Metal-organic vapour, free of chlorides, has to rise from a manifold heated to at most 80 °C to the neck of a distributor head, 246.95 mm above the manifold's seat, without cooling below 70 °C, where it condenses. The head stands in the reactor's heated length, at up to 200 °C. The seat has a 16.8 mm sealing bore, 3 mm deep, whose first 1.4 mm are a lead-in that narrows from 17.8 mm at 20° a side, and under it an M16 x 1 thread; on the way up the part passes a 21 mm hole in a screen, with clean gas flowing round it that must not mix with the vapour. At the top a union nut with a 22 mm hole and a room 27 mm wide and 5.1 mm deep draws it to the neck's flat end, which may stand 1 mm off centre, and a 12 x 1 mm porous disc must keep stray grains out. It carries the hand-tight nut and, through it, holds down the head, which the gas lifts with up to 290 N if the head's porous plate blocks; we need 20 a year.

Heat has to travel along the part itself, up from the manifold and down from the hot head, so it is a thick aluminium tube: 6061, 20 mm outside and 10 mm inside, turned from thick-walled tube. It conducts 167 W/mK x 236 mm² / 247 mm = 0.16 W/K, and stainless steel would carry a tenth of that. Aluminium is allowed because the vapours hold no chlorides.

The lower end screws in with 7 mm of M16 x 1 thread until the 20 mm shank seats. Above the thread a 14.5 mm groove holds an O-ring of 1.5 mm cord, which the 16.8 mm bore squeezes by 23%. The groove is also the thinnest section: 290 N on its 87 mm² is 3.3 MPa, which 6061 takes easily.

The top is a collar 25 mm across and 5 mm thick, which can shift 1 mm each way in the nut. It seals on its face, so that shift does no harm: a 2 mm cord in a 1.5 mm groove, with 0.1 mm of gap, is squeezed 20%. A 12 mm recess, 1 mm deep, takes the porous disc.

The part in OpenSCAD (millimetres):

```openscad
/* Riser. Leads the precursor to the head's neck, sealed from the fluidizing gas at both ends. Its thick aluminium wall, screwed into the manifold
down to the shoulder at z = 0, keeps the vapour between the manifold's warmth and about 115 C. */

$fn = 96;
eps = 0.01;

EDGE = 1;
WEB = 3.9;
KF50_LENGTH = 28;
Z_FOOT = 390;  // height over the floor of the flange joint under the reactor tube
Z_PLATE = 640;  // top of the distributor, whose whole head lies in the heated length
PLENUM_H = 36;
Z_PLENUM = Z_FOOT - WEB / 2 - KF50_LENGTH - PLENUM_H;
SCREEN_T = 1;
PLATE_T = 3;
DIST_HEAD_H = 26;
DIST_NECK_H = 40;
Z_DIST_HEAD = Z_PLATE - PLATE_T;
Z_DIST_NECK = Z_DIST_HEAD - DIST_HEAD_H - DIST_NECK_H;
RISER_D = 20;
RISER_BORE = 10;
RISER_THREAD = 16;
RISER_STUD = 10;
RISER_RELIEF_D = 14.5;
RISER_RELIEF = 2;
RISER_LAND_D = 16.6;  // pushes the O-ring through the lead-in into the plain bore
RISER_LAND = 1;
RISER_NECK = RISER_LAND + RISER_RELIEF;
RISER_COLLAR_D = 25;
RISER_COLLAR_H = 5;
RISER_COLLAR_GAP = 0.1;
FACE_SEAL = 16;
FACE_CORD = 2;
FACE_GROOVE_BORE = 14.8;
FACE_GROOVE_H = 1.5;
FACE_GROOVE_D = FACE_SEAL + 2 * FACE_CORD;
RISER_SCREEN_D = 12;
RISER_LENGTH = Z_DIST_NECK - RISER_COLLAR_GAP - Z_PLENUM;

module sleeve(d, bore, height) {
    linear_extrude(height)
        difference() {
            circle(d = d);
            circle(d = bore);
        }
}

module riser() {
    stud = RISER_THREAD / 2;
    relief = RISER_RELIEF_D / 2;
    land = RISER_LAND_D / 2;
    collar = RISER_COLLAR_D / 2;
    top = RISER_LENGTH;

    difference() {
        rotate_extrude()
            polygon([
                [0, -RISER_STUD], [stud - EDGE, -RISER_STUD], [stud, EDGE - RISER_STUD], [stud, -RISER_NECK],
                [relief, -RISER_NECK], [relief, -RISER_LAND], [land, -RISER_LAND], [land, 0],
                [RISER_D / 2, 0], [RISER_D / 2, top - RISER_COLLAR_H], [collar, top - RISER_COLLAR_H], [collar, top], [0, top]
            ]);

        // face seal groove
        translate([0, 0, top - FACE_GROOVE_H])
            sleeve(FACE_GROOVE_D, FACE_GROOVE_BORE, FACE_GROOVE_H + eps);

        // bore, and the screen's seat at its top
        translate([0, 0, -RISER_STUD - eps])
            cylinder(d = RISER_BORE, h = RISER_STUD + top + 2 * eps);
        translate([0, 0, top - SCREEN_T])
            cylinder(d = RISER_SCREEN_D, h = SCREEN_T + eps);
    }
}

riser();
```
